Four screws hold an outdoor box to the wall through wells in its floor, and each well needs closing over the screw's head so that water creeping in along the screw stays out of the box (IP65, -40 to +60 °C). The installer fits the closure by hand, and may have to take it out again.

From the top of the well: the bore is 10.5 mm at the mouth, narrows to 10.3 mm, and is 11.2 mm deep. The pan head at its bottom takes up to 5 mm of that. The rim round the mouth is flat, 14.7 mm across. A tray hangs 7 mm above the rim. We need 200,000 a year.

A press-in rubber plug needs no tool and no thread in the well. It is compression moulded in EPDM, which stays elastic at -40 °C.

The body is 11.3 mm across, 0.8 mm over the mouth of the bore, so it seals by its own squeeze. It goes 5 mm deep and leaves 6.2 mm below it for the screw's head. A 0.8 mm chamfer brings its tip down to 9.7 mm, so it finds the hole by hand.

The body is hollow from below, with a wall of about 2 mm. A solid plug would be much harder to push in, and thick rubber cures slowly. The flange is 14.5 mm across and 2 mm thick; it stops the plug on the rim, gives an edge to lift it by and clears the tray by 5 mm. The mould parts under the flange, so no flash lies on the sealing band.

CAD program (CadQuery, mm):

```python
"""Well plug. Seals a foot's well over its wall screw; drawn unsqueezed."""

import cadquery as cq

DRAFT = 1
FOOT_D = 15
FOOT_BORE = 10.5

head = cq.Workplane("XY").circle((FOOT_D - 0.5) / 2).extrude(2)
stem = (
    cq.Workplane("XY")
    .circle((FOOT_BORE + 0.8) / 2)
    .extrude(-5)
    .faces("<Z")
    .edges()
    .chamfer(0.8)
)
hollow = (
    cq.Workplane("XY", origin=(0, 0, -5))
    .circle((FOOT_BORE - 3.2) / 2)
    .extrude(5, taper=DRAFT)
)

result = head.union(stem).cut(hollow)
```
